The left cylinder of a drone's 91 cc two-stroke twin breathes out into a small silencer, and this is its body; 60 are needed a year. It lies fore and aft with its axis 38 mm below the exhaust port's face. A 22.2 mm pipe comes straight down from the port, and another leaves sideways to the left, 93 mm behind the first, at the height of the axis. End caps, an inner baffle and a stay will be made to suit it and must join it gas-tight or firmly. A sheet guard stands 25.5 mm inboard of the axis, and there is room from 35 mm ahead of the inlet to 140 mm behind it. It sees hot, pulsing exhaust gas and engine vibration at 8,500 rpm, and every gram counts.

Hot exhaust and welded joints on every side point to stainless 304. A stock tube of 38.1 mm with a 0.9 mm wall leaves 6.45 mm to the guard. Round, it holds the gas pulses with a thin wall, and sawn square it takes flat discs as ends, so nothing has to be rolled or seamed.

At 150 mm long it holds 0.155 litres, 3.4 times its cylinder's 45 cc. The noise is still to be measured.

Two 22.5 mm holes take the pipes with 0.14 mm of gap all round for the weld. The inlet is on top, 16 mm from the front end. The outlet is on the left, 109 mm from that end, which leaves length between them for a baffle and two chambers.

The model, in FreeCAD:

```python
"""Left silencer can, drawn along z from its front end: z points aft, x up and y to the left.

CYLINDER_Y, CAN_Y and OUTLET_Y are places along the drone, counted aft; the can's front end is at 6.
"""

import FreeCAD as App
import Part
from FreeCAD import Vector

CYLINDER_Y = 22
CAN_D = 38.1
CAN_Y = (6, 156)
CAN_WALL = 0.9
PIPE_HOLE = 22.5
OUTLET_Y = 115


def on_face(origin, normal):
    """The place whose z axis is that normal."""
    return App.Placement(Vector(*origin), App.Rotation(Vector(0, 0, 1), Vector(*normal)))


def rod(d, z0, z1):
    """A cylinder along z."""
    return Part.makeCylinder(d / 2, z1 - z0, Vector(0, 0, z0))


def drill(shape, places, d, depth, above=0):
    """Holes that go in at those places, against their z."""
    for place in places:
        shape = shape.cut(rod(d, -depth, above).transformed(place.toMatrix()))
    return shape


def make_ring(d, bore, height):
    return rod(d, 0, height).cut(rod(bore, 0, height))


CAN_L = CAN_Y[1] - CAN_Y[0]


def can_holes(side):
    """The inlet on top and the outlet to the side."""
    return [
        on_face((CAN_D / 2, 0, CYLINDER_Y - CAN_Y[0]), (1, 0, 0)),
        on_face((0, side * CAN_D / 2, OUTLET_Y - CAN_Y[0]), (0, side, 0)),
    ]


side = 1

can = make_ring(CAN_D, CAN_D - 2 * CAN_WALL, CAN_L)
can = drill(can, can_holes(side), PIPE_HOLE, 9, 1)

result = can.removeSplitter()
Part.show(result)
```
